The table of a bench stud welder is laid from planks that span 1,120 mm between two side members. This plank fills 120 mm of the table's depth and is 40 mm high, flush with its neighbours. Measured from its centre line at mid height, an M8 x 20 screw enters each end 40 mm to either side, after passing a 4.5 mm lip. Fixtures and earth clamps are held by nuts for 8 mm T-slots; on top they must fit anywhere along three rows, at the centre line and 40 mm either side. The underside needs the same slots: cable clips turn into them, and the rear plank has a foot there, held by a nut on its centre line. In the worst case 500 N stands in the middle of one plank, which may sag 2 mm. Weld spatter falls on it. Thirty are needed a year.

Six rows of T-slots over 1,120 mm, three on top and three beneath, would be slow to mill, and thirty planks a year don't pay for a die. A stock 120 x 40 slot-8 profile in 6063-T6 already has them, so the plank is sawn to length.

Its round cores are 6.8 mm, the tapping size for M8. The two outer ones lie 40 mm from the centre line, just where the screws come, and are tapped 20 mm deep for the 15.5 mm of screw that enters.

The skins alone give a second moment of about 200,000 mm⁴. With 500 N in the middle, the plank sags 500 × 1,120³ / (48 × 70,000 × 200,000) = 1.0 mm, half of what is allowed. The stress is 140 N m over 10,000 mm³, or 14 MPa.

The part in CadQuery (millimetres):

```python
"""Table plank, drawn on end: its length runs up z from 0, its width along x, and its top faces +y. The z axis is its centre line at mid height."""

import cadquery as cq

BOTH = (-1, 1)
GRID = 40
CORNER_R = 4
CORE_D = 6.8
LIP = 4.5
SLOT_DEEP = 12.25
SLOT_HALF = [(5.1, 0), (4.1, -1), (4.1, -LIP), (10, -LIP), (10, -6.5), (4.25, -SLOT_DEEP)]
CELL_HALF = [(7.5, 17.5), (7.5, 12.5), (14, 6), (14, -6), (7.5, -12.5), (7.5, -17.5)]
CORNER_CELL = 5
CORE_THREAD = 20
WIDTH = 1360
PLANK_L = WIDTH - 6 * GRID


def mirrored(half):
    """A closed outline, counter-clockwise, from its right half given top to bottom."""
    outline = [(-x, y) for x, y in half] + half[::-1]
    return outline + outline[:1]


def turned(x, y, angle):
    return cq.Location(cq.Vector(x, y, 0), cq.Vector(0, 0, 1), angle)


def cores(count):
    return [GRID * (k - (count - 1) / 2) for k in range(count)]


def slot_section(cols):
    w, h = cols * GRID, GRID
    mouths = [turned(x, s * h / 2, 90 - 90 * s) for x in cores(cols) for s in BOTH] + [turned(s * w / 2, 0, -90 * s) for s in BOTH]
    cells = [(x, 0) for x in cores(cols - 1)]
    corners = [(s * (w / 2 - CORNER_CELL), t * (h / 2 - CORNER_CELL)) for s in BOTH for t in BOTH]
    return (
        cq.Sketch()
        .rect(w, h)
        .vertices()
        .fillet(CORNER_R)
        .reset()
        .push(mouths)
        .polygon(mirrored(SLOT_HALF), mode="s")
        .reset()
        .push([(x, 0) for x in cores(cols)])
        .circle(CORE_D / 2, mode="s")
        .reset()
        .push(corners)
        .rect(CORNER_CELL, CORNER_CELL, mode="s")
        .reset()
        .push(cells)
        .polygon(mirrored(CELL_HALF), mode="s")
        .reset()
    )


cols = 3

member = cq.Workplane("XY").placeSketch(slot_section(cols)).extrude(PLANK_L)

threads = [(s * cores(cols)[-1], 0) for s in BOTH]
for z, depth in ((0, CORE_THREAD), (PLANK_L, -CORE_THREAD)):
    member = member.cut(cq.Workplane("XY", origin=(0, 0, z)).pushPoints(threads).circle(8 / 2).extrude(depth))

result = member
```
